- Closes the back of a robot's base and carries its connections. 600 a year, indoors.
- Datum: centre line x = 0, table z = 0, on the base's rear face; seen from outside, x runs to the left.
- Base: face 136 wide, from z = 0 to 197; M4 threads at x ±58.5, z 28, 103 and 178; opening 104 wide, from z = 22 to 184. Fittings must go through it.
- To carry, outside: power socket M25 with a 30 mm hexagon; D-sub sockets with 25 and 15 poles, mounted from behind, screws 47 and 33.3 apart; air unions, two M12 and one M10.
- To carry, inside: circuit board 96 by 48 on four pressed-in spacers, 88 by 40 apart, 4.2 mm holes; earth bar 62 by 9 on two M4 screws 54 apart.
- Above z = 160 a cable clamp stands close behind.
- The socket and the earth bar need bare metal. Plugs are pulled by hand.

Everything here is a hole in a flat plate, so I laser-cut it from 2 mm 5052-H32 sheet, with no bends. At 128 by 182 mm, with 4 mm corners, it covers the opening and takes six M4 screws. Powder coat protects it; the seats of sockets and earth bar are masked for contact.

The board is nearly as wide as the opening, so it goes lowest, centred at z = 50, and ends at 74. The power socket sits above it, at (−32, 94). The D-subs sit beside the socket, at (20, 88) and (26, 108), with cut-outs 42.5 and 28.8 long by 11.4 high. The earth bar lies right over the power socket, at z = 125, which keeps the earth wires short. The three air unions stand in a row at z = 148, just under the cable clamp. The holes for power socket, unions and the D-subs' M3 screws are 0.2 mm over their threads. Powder coat, up to 0.1 mm on each side, would use that up and keep the spacers out of their 4.2 mm holes, so all these holes are plugged for coating.

CAD program (OpenSCAD, mm):

```openscad
// Rear panel, drawn flat as seen from inside the base: x is the brief's x, y its height z.
// The outer face lies at z = 0, the inner one at z = 2.

$fn = 96;

CLEAR = [[3, 3.4], [4, 4.5], [5, 5.5], [6, 6.6], [8, 9]];
SHEET = 2;
PANEL_SCREWS = [for (x = [-58.5, 58.5], z = [28, 103, 178]) [x, z]];
UNION_D = [[4, 10], [6, 12]];
PANEL_PLAY = 0.2;
DSUB = [[15, 33.3], [25, 47]];  // IEC 60807-3 shells A and B: distance of the two screws
DSUB_CUT_H = 11.4;
DSUB_LAND = 4.5;
DSUB_SLANT = 10;
DSUB_HOLE = 3.2;
PLATE_R = 4;
PANEL_W = 128;
PANEL_LOW = 12;
PANEL_TOP = 194;
POWER_AT = [-32, 94];
POWER_D = 25;
ENCODER_AT = [20, 88];
BASE_USER_AT = [26, 108];
BASE_AIR = [[6, [-42, 148]], [6, [-24, 148]], [4, [26, 148]]];
BAR_AT = [-19, 125];
BAR_SPAN = 54;
STANDOFF_D = 4.2;
BATTERY_BOARD = [96, 48];
BATTERY_BOARD_Z = 50;
BOARD_MARGIN = 4;

PANEL_DSUBS = [[25, ENCODER_AT], [15, BASE_USER_AT]];
BAR_SCREWS = [for (side = [-1, 1]) BAR_AT + [side * BAR_SPAN / 2, 0]];

function board_holes(size, z = 0) = [
    for (x = [-1, 1], y = [-1, 1])
        [x * (size[0] / 2 - BOARD_MARGIN), z + y * (size[1] / 2 - BOARD_MARGIN)]
];

module holes(d, points) {
    for (at = points)
        translate(at) circle(d = d);
}

module rounded(radius) {
    offset(r = radius) offset(delta = -radius) children();
}

// The wide side faces down.
module d_outline(width, height) {
    narrow = width / 2 - height * tan(DSUB_SLANT);
    polygon([
        [-width / 2, -height / 2],
        [width / 2, -height / 2],
        [narrow, height / 2],
        [-narrow, height / 2]
    ]);
}

module panel_outline() {
    rounded(PLATE_R)
        translate([-PANEL_W / 2, PANEL_LOW])
            square([PANEL_W, PANEL_TOP - PANEL_LOW]);
}

module panel_holes() {
    holes(lookup(4, CLEAR), concat(PANEL_SCREWS, BAR_SCREWS));
    holes(POWER_D + PANEL_PLAY, [POWER_AT]);
    for (air = BASE_AIR)
        holes(lookup(air[0], UNION_D) + PANEL_PLAY, [air[1]]);
    for (dsub = PANEL_DSUBS, side = [-1, 1])
        holes(DSUB_HOLE, [dsub[1] + [side * lookup(dsub[0], DSUB) / 2, 0]]);
}

module panel_windows() {
    for (dsub = PANEL_DSUBS)
        translate(dsub[1])
            rounded(1)
                d_outline(lookup(dsub[0], DSUB) - DSUB_LAND, DSUB_CUT_H);
}

module panel() {
    linear_extrude(height = SHEET)
        difference() {
            panel_outline();
            panel_holes();
            panel_windows();
            holes(STANDOFF_D, board_holes(BATTERY_BOARD, BATTERY_BOARD_Z));
        }
}

panel();
```
